Room-service robots carry drinks, and some tip over. A loose tray on the floor of each bay catches them, and staff lift it out to wash it.

- The bay's floor is level, 353 mm deep. It is 314 mm wide at the mouth and 306 at the back, and its lower side edges are rounded by up to 7 mm.
- A lip 10 mm high crosses the mouth; the tray passes over it.
- A lamp hangs 288 mm above the bay's floor. A box 260 x 300 x 240 mm high must go in over the tray's edge and stand flat inside.
- Load: 100 N, spread by the box.
- It holds at least 0.5 litre on the level.
- Hot water, detergent, food and coffee; 4,000 a year.

The tray lies on the bay's floor over its whole area, so strength is no issue; washing and stains are. Polypropylene stands hot water and detergent, takes up little colour and survives being dropped in a sink.

I make it 298 x 348 mm. That leaves 4 mm a side at the narrow back and 5 mm lengthwise, so it drops in without aiming. Inside, the floor is about 290 x 340 mm, enough for the box with room for fingers. The rim is 14 mm high. Over the 3 mm floor that leaves 11 mm of depth, about a litre, and the box still has 274 mm between rim and lamp.

The sides lean 5 degrees, so trays leave the mould easily. They don't nest: the foot is 296 mm wide and the opening at the rim 292, so in a pile each tray stands on the rim below and adds 13.5 mm. Upright corners are rounded 14 mm for a cloth, and the bottom edge 4 mm, which keeps it off the bay's rounded edges.

The model, in CadQuery:

```python
"""Spill tray."""

import cadquery as cq

SPILL_TRAY = (298, 348, 14)
SPILL_WALL = 3


def tray_hull(inset):
    outline = (
        cq.Sketch()
        .rect(SPILL_TRAY[0] - 2 * inset, SPILL_TRAY[1] - 2 * inset)
        .vertices()
        .fillet(14 - inset)
    )
    # drawn rim down, then turned over
    return (
        cq.Workplane("XY")
        .placeSketch(outline)
        .extrude(SPILL_TRAY[2] - inset, taper=5)
        .faces(">Z")
        .edges()
        .fillet(4 - inset)
        .rotate((0, 0, 0), (1, 0, 0), 180)
        .translate((0, 0, SPILL_TRAY[2]))
    )


tray = tray_hull(0).cut(tray_hull(SPILL_WALL))

result = tray
```
